The avionics bay of our survey drone needs a frame at its rear end. It keeps the fuselage's skin in shape, carries the end of the floor and holds down the back of the avionics tray.

Heights are from the floor's top face. The fuselage is an oval there, 102 mm wide outside, from 12.5 mm below the datum to 108 mm above, with a 1.25 mm skin. Inside its top and bottom seams runs a glass strip 14 mm wide, which stands 0.37 mm off the skin's inner face with its glue. The floor is 3 mm plywood and ends in a tab 30 mm wide. The tray, also 3 mm, lies on the floor. Its 29 mm tongue slides in from the front and must not lift. In a hard landing it pulls up with about 15 N. The tail's leads pass aft between 25 and 50 mm above the datum, within 25 mm of the centre.

Yearly need: 300.

Everything this frame touches is flat or an outline, so it is cut by laser from 3 mm plywood, the same sheet as the floor.

It is a ring about 7.5 mm wide that follows the skin with a glue gap. Below the floor's level the ring is left solid as a sill. A notch 30.2 mm wide in the sill takes the floor's tab with 0.1 mm at each side.

A cross bar holds the tray. Its lower edge is 3.3 mm over the floor, so the 3 mm tongue slides under it with 0.3 mm to spare and needs no screw at this end. The bar is 6.7 mm high and spans about 55 mm. Under 15 N it bends with 15 × 55 / 4 = 206 N mm, which is 9 MPa in a 3 x 6.7 mm section.

Above the bar the ring is open, and the tail's leads pass there.

The part in FreeCAD (millimetres):

```python
"""Rear frame.

x runs aft from the aircraft's nose, z up from the ground. The floor's top face, from which the brief counts heights, is at z = 124.
"""

import math
import FreeCAD as App
import Part
from FreeCAD import Vector

HULL_WALL = 1.25
GLUE = 0.19  # glue line between a skin and what is bonded to it
FILLED = 0.25  # more, for filled epoxy, where the skin is deeply drawn: at the top and bottom of the frame
PLY = 3
HULL = [(x, half, low, high, (low + high) / 2, 2.3) for x, half, low, high in [
    (5, 1.5, 155, 159), (7, 4.8, 150.5, 163.5), (14, 9.5, 143.5, 171), (34, 17.5, 132.5, 186), (72, 29, 120, 207), (130, 43, 108, 230),
    (200, 53, 101, 246), (280, 58, 99, 255), (360, 59, 101, 253), (460, 56, 106, 242), (570, 48, 115, 227), (680, 40, 126, 213),
    (780, 34, 136, 202), (880, 30, 142, 195), (980, 27, 144, 193), (1080, 25, 145, 193)]]
FLOOR_Z = 121
REAR_FRAME_X = 531
FRAME_WIDTH = 9


def row_at(rows, x):
    """The row at x, on curves that pass through the given rows and never overshoot them."""
    k = min(max(sum(row[0] <= x for row in rows) - 1, 0), len(rows) - 2)

    def slope(i, j):
        near = rows[max(i - 1, 0):i + 2]
        (g, p), (h, q) = [(b[0] - a[0], (b[j] - a[j]) / (b[0] - a[0])) for a, b in (near[:2], near[-2:])]
        return 3 * (g + h) / ((2 * h + g) / p + (h + 2 * g) / q) if p * q > 0 else 0

    a, b = rows[k], rows[k + 1]
    h = b[0] - a[0]
    t = (x - a[0]) / h
    return [(1 + 2 * t) * (1 - t) ** 2 * a[j] + t * (1 - t) ** 2 * h * slope(k, j) + t * t * (3 - 2 * t) * b[j] + t * t * (t - 1) * h * slope(k + 1, j)
            for j in range(1, len(a))]


def oval(rows, x, depth=0.0, filled=0.0):
    """Half width, bottom, top, widest line and fullness at x, so deep under the surface."""
    row, before, after = row_at(rows, x), row_at(rows, x - 0.1), row_at(rows, x + 0.1)
    inward = [depth * math.hypot(1, (b - a) / 0.2) for a, b in zip(before[:3], after[:3])]
    return row[0] - inward[0], row[1] + inward[1] + filled, row[2] - inward[2] - filled, row[3], row[4]


def girth(rows, x, depth, count, foot=0.0, filled=0.0):
    """Points round the section at x, from its bottom by way of +y."""
    half, low, high, mid, n = oval(rows, x, depth, filled)
    points = []
    for k in range(count):
        c, s = math.sin(k * math.pi / 14), -math.cos(k * math.pi / 14)
        r = (abs(c) ** n + abs(s) ** n) ** (-1 / n)
        points.append(Vector(x, foot + (half - foot) * r * c, mid + r * s * (high - mid if s > 0 else mid - low)))
    return points


def ring(rows, x, depth=0.0, filled=0.0):
    curve = Part.BSplineCurve()
    curve.interpolate(Points=girth(rows, x, depth, 28, 0, filled), PeriodicFlag=True, Parameters=[float(k) for k in range(29)])
    return Part.Wire([curve.toShape()])


def frame_face(x, wall, filled=FILLED):
    """A frame's outline, taken at the face where the hull is smaller."""
    at = min((x, x + PLY), key=lambda u: sum(oval(HULL, u)[0:3:2]) - oval(HULL, u)[1])
    return Part.Face(ring(HULL, at, wall + GLUE, filled).translated(Vector(x - at, 0, 0)))


def brick(xs, ys, zs):
    return Part.makeBox(xs[1] - xs[0], ys[1] - ys[0], zs[1] - zs[0], Vector(xs[0], ys[0], zs[0]))


FLOOR_TOP = FLOOR_Z + PLY
TRAY_TOP = FLOOR_TOP + PLY
TAB = 30
PLAY = 0.2
x = REAR_FRAME_X
sill_half = TAB / 2
bar = (TRAY_TOP + 0.3, TRAY_TOP + 7)

room = Part.Face(ring(HULL, x, FRAME_WIDTH)).extrude(Vector(PLY, 0, 0))
room = room.common(brick((x - 1, x + PLY + 1), (-70, 70), (FLOOR_TOP + PLAY / 2, 260)))
room = room.fuse(brick((x, x + PLY), (-sill_half - PLAY / 2, sill_half + PLAY / 2), (FLOOR_Z - PLAY / 2, FLOOR_TOP + 15))).removeSplitter()
room = room.cut(brick((x, x + PLY), (-70, 70), bar))

part = frame_face(x, HULL_WALL).extrude(Vector(PLY, 0, 0))
part = part.cut(room).removeSplitter()

result = part
Part.show(result)
```
